This gear drives a tank model's sprocket shaft. Positions in mm from the gearbox's inner plate, inside face.

It is driven by a 17-tooth pinion, module 0.7, 20 degrees, 19.6 away, with teeth at 6.7 to 12.7; the ratio is 17:39. A wheel of 28.7 diameter turns on the pinion's axis at 2.7 to 6.7. A bearing ends at 1.5. The outer plate lies at 20 to 21.5 and has a 10.2 hole on your axis.

The 8 mm shaft has a flat 3.3 from its centre. It is pushed in from outside only after the gearbox is closed and mounted, so until then the gear has to stay roughly on its axis by itself. Afterwards it must not wander along the shaft.

Torque: 0.55 Nm running, 3.4 Nm stalled. 6,000 a year, greased.

The shaft arrives last, so nothing can be pressed on. The gear drives through a broached bore with a flat, 0.04 mm larger than the shaft. Over its 19 mm length, less the screw's hole, the flat sees about 120 MPa at stall.

The length also solves the assembly. A 9.8 mm boss stands in the outer plate's hole with 0.2 mm of play all round and keeps the gear near its line. A 45 degree cone at that end guides the shaft in.

The 39 teeth lie at 8.2 to 12.2 mm, within the pinion's width. Below them the boss is again 9.8 mm, because the wheel on the pinion's axis passes 5.25 mm from this one; that leaves 0.35 mm. Above them a 15 mm hub gives an M3 set screw 4 mm of thread. It presses on the flat and only stops sliding.

At stall the teeth bend with 249 / (4 × 0.7 × 0.385) = 230 MPa, so it is hobbed from 16MnCr5 and hardened.

CAD program (CadQuery, mm):

```python
"""Output gear. Its flatted bore drives the shaft, with 120 MPa on the flat at stall; the set screw only keeps it from sliding."""

from math import acos, cos, degrees, pi, radians, sin, sqrt, tan
import cadquery as cq

lead_in = 0.3
module = 0.7
wheel_teeth = 39
backlash = 0.08
plate_t = 1.5
post_length = 20
gear_width = 4
gear_levels = (2.7, 8.2, 13.7)
shaft_d = 8
shaft_flat = 3.3
bore_d, bore_flat = shaft_d + 0.04, shaft_flat + 0.03  # the flatted bore of the output gear and of the sprocket
set_screw_d = 3
set_screw_z = 15.4
output_hub_d = 15
output_boss_d = 9.8


def toward(point, length, angle):
    return point[0] + length * cos(radians(angle)), point[1] + length * sin(radians(angle))


def flatted(z, d, flat):
    """A round section with one flat toward +X."""
    y = sqrt((d / 2) ** 2 - flat**2)
    return (
        cq.Workplane("XY", origin=(0, 0, z))
        .moveTo(flat, -y)
        .lineTo(flat, y)
        .threePointArc((-d / 2, 0), (flat, -y))
        .close()
    )


def toothed(z, teeth):
    """A spur gear's outline, 20 degree involute, with a tooth on +X."""
    r = module * teeth / 2
    base, root, tip = r * cos(radians(20)), r - 1.25 * module, r + module

    def half(radius):
        pressure = acos(min(base / radius, 1))
        return degrees((pi * module / 2 - backlash) / 2 / r + tan(radians(20)) - radians(20) - tan(pressure) + pressure)

    def at(radius, angle):
        return toward((0, 0), radius, angle)

    sketch = cq.Workplane("XY", origin=(0, 0, z)).moveTo(*at(root, -half(root)))
    for a in (360 * k / teeth for k in range(teeth)):
        sketch = (
            sketch.threePointArc(at(r, a - half(r)), at(tip, a - half(tip)))
            .threePointArc(at(tip, a), at(tip, a + half(tip)))
            .threePointArc(at(r, a + half(r)), at(root, a + half(root)))
            .threePointArc(at(root, a + 180 / teeth), at(root, a + 360 / teeth - half(root)))
        )
    return sketch.close()


low, high, mouth = 2.2, post_length + plate_t, bore_d / 2 + lead_in
hub_start, hub_end = gear_levels[1] + gear_width, post_length - 1.6

# the boss, with a lead-in at both ends
boss = (
    cq.Workplane("XY", origin=(0, 0, low))
    .circle(output_boss_d / 2)
    .extrude(high - low)
    .faces("<Z or >Z")
    .chamfer(0.2)
)
hub = cq.Workplane("XY", origin=(0, 0, hub_start)).circle(output_hub_d / 2).extrude(hub_end - hub_start)
wheel = toothed(gear_levels[1], wheel_teeth).extrude(gear_width)

bore = flatted(low, bore_d, bore_flat).extrude(high - low)
bore_mouth = (
    cq.Workplane("XZ")
    .polyline([(0, high), (mouth, high), (0, high - mouth)])
    .close()
    .revolve(360, (0, 0, 0), (0, 1, 0))
)
# from the bore out through the flat's side of the hub
set_screw_hole = cq.Workplane("YZ", origin=(0, 0, set_screw_z)).circle(set_screw_d / 2).extrude(output_hub_d / 2 + 0.5)

result = boss.union(wheel).union(hub).cut(bore).cut(bore_mouth).cut(set_screw_hole)
```
